In a small walking robot the thigh swings fore and aft below the hip. This part holds the thigh's servo at both ends of that axis and joins it to the link above.

Datum: the swing axis, with z along it from the bottom of the servo case, x up and y across.

- Servo horn: its outer face is at z = 39.5 mm, with pilot holes for ST2.2 screws at x = ±13. Its M2.5 centre screw must stay reachable with a 1.5 mm key.
- Bearing at the other end: 8 mm outside, with a 9.5 mm flange that seats at z = -6.4, facing outward. It must come out by hand.
- Link above: flat face at x = 21.5; M2.5 × 6 screws at y = ±5.5, z = 17.3, from above through its 1.5 mm web, with their nuts inside this part; 2 mm dowels, fixed in that link, at (y, z) = (5.5, 11.8) and (-5.5, 22.8).
- The thigh sweeps a radius of 18.3 mm, 60° forward and 30° back; from z = 10 to 23 it sweeps only 16.4 mm.
- Landing: 31 N up at the bearing, 11 N down at the horn.
- Indoors; 4 a year.

The two supports face each other across the servo, with the upper link square to both, so the natural shape is a U. Four a year justify no tooling, so I laser-cut and fold 5052-H32 sheet.

The landing bends the web: 31 N × 23 mm from bearing cheek to screws is about 710 N mm. With two 2.7 mm holes out of a 20 mm strip, 1.5 mm sheet sees 130 MPa, below a yield of at least 160 MPa. The web's inner face is then 20 mm from the axis and clears the sweep by 1.7 mm. The screws end 3 mm further in, 17.5 mm from the axis at their nearest, and clear the thigh's 16.4 mm there by 1.1 mm.

The cheeks run 16.5 mm past the axis, which leaves 2.3 mm of metal beyond the outer horn screw's hole. A 3 mm centre hole admits the key.

Folding moves holes, so the bearing seat is reamed to 8.02 mm afterwards, with a lead-in for fitting by hand. The dowel holes are reamed together with the upper link's, then opened to 2.02 mm so that the dowels slide.

CAD program (FreeCAD, mm):

```python
"""Hip pitch fork."""

import FreeCAD as App
import Part
from FreeCAD import Vector

HIP_LINK = 45.0  # hip roll to hip pitch
THIN = 1.5  # forks and feet
STRIP = 20.0  # width of forks, thigh and shank
CORNER = 1.0  # on cut corners that a hand meets
CLEAR_HOLE = 2.7
SERVO_GAP = 0.3  # between the case's bottom and the plate behind it
HORN_Z = 37.0
HORN_T = 2.5
HORN_TOP = HORN_Z + HORN_T
DOUBLE_ARM_SCREWS = (-13.0, 13.0)
TAPPING_HOLE = 2.4
BEARING_WIDTH = 4.0
BEARING_FLANGE_T = 0.9
BEARING_SEAT, LEAD_IN = 8.02, 0.3  # reamed to 8 F7: the bearing slides in by hand, on removable retaining compound
PIVOT_LENGTH = 3.0
IDLER_STACK = PIVOT_LENGTH + BEARING_WIDTH - BEARING_FLANGE_T  # the plate's inner face to the cheek's outer face
IDLER_Z = -SERVO_GAP - IDLER_STACK
HIP_ROLL_WEB = 23.5

# A U of thin sheet in its joint's frame, with the web toward +x.
web = HIP_LINK - HIP_ROLL_WEB  # axis to the web's outer face
reach = 16.5  # axis to the cheeks' ends
back = IDLER_Z  # outer face of the idler cheek
front = HORN_TOP + THIN  # outer face of the horn cheek
centre_hole = 3.0  # in the horn cheek

CROSS = 5.5  # screws that join two forks web to web, from the leg's middle
DOWEL_FREE = 2.02  # sliding in the lower web
HIP_PITCH_MID = (back + front) / 2
web_holes = ((-CROSS, HIP_PITCH_MID), (CROSS, HIP_PITCH_MID))  # (y, z)
dowels = ((CROSS, HIP_PITCH_MID - CROSS), (-CROSS, HIP_PITCH_MID + CROSS))  # (y, z)


def bend_edges(shape, x):
    """The edges along y at x."""
    return [e for e in shape.Edges if abs(e.CenterOfMass.x - x) < 0.01 and abs(e.CenterOfMass.y) < 0.01]


def holes(part, places, diameter, direction):
    """Holes through one thickness of the part, from places along direction."""
    for place in places:
        part = part.cut(Part.makeCylinder(diameter / 2, THIN, place, direction))
    return part


def dowel_holes(part, places, diameter):
    """Reamed holes with a lead-in through the web."""
    inward = Vector(-1, 0, 0)
    part = holes(part, places, diameter, inward)
    for place in places:
        part = part.cut(Part.makeCone(diameter / 2 + LEAD_IN, diameter / 2, LEAD_IN, place, inward))
    return part


# Sheet with an inside bend radius of one thickness
outer = Part.makeBox(web + reach, STRIP, front - back, Vector(-reach, -STRIP / 2, back))
outer = outer.makeFillet(2 * THIN, bend_edges(outer, web))
end_corners = [e for e in outer.Edges
               if abs(e.CenterOfMass.x + reach) < 0.01 and abs(e.CenterOfMass.z - HIP_PITCH_MID) < 0.01]
outer = outer.makeFillet(CORNER, end_corners)
inner = Part.makeBox(web - THIN + reach + 1, STRIP + 2, front - back - 2 * THIN,
                     Vector(-reach - 1, -STRIP / 2 - 1, back + THIN))
inner = inner.makeFillet(THIN, bend_edges(inner, web - THIN))
part = outer.cut(inner)

# Horn cheek
part = holes(part, [Vector(0, 0, front)], centre_hole, Vector(0, 0, -1))
part = holes(part, [Vector(x, 0, front) for x in DOUBLE_ARM_SCREWS], TAPPING_HOLE, Vector(0, 0, -1))
# Bearing seat, with its lead-in
part = holes(part, [Vector(0, 0, back)], BEARING_SEAT, Vector(0, 0, 1))
part = part.cut(Part.makeCone(BEARING_SEAT / 2 + LEAD_IN, BEARING_SEAT / 2, LEAD_IN, Vector(0, 0, back)))
# Web
part = holes(part, [Vector(web, y, z) for y, z in web_holes], CLEAR_HOLE, Vector(-1, 0, 0))
part = dowel_holes(part, [Vector(web, y, z) for y, z in dowels], DOWEL_FREE)

result = part.removeSplitter()
Part.show(result)
```
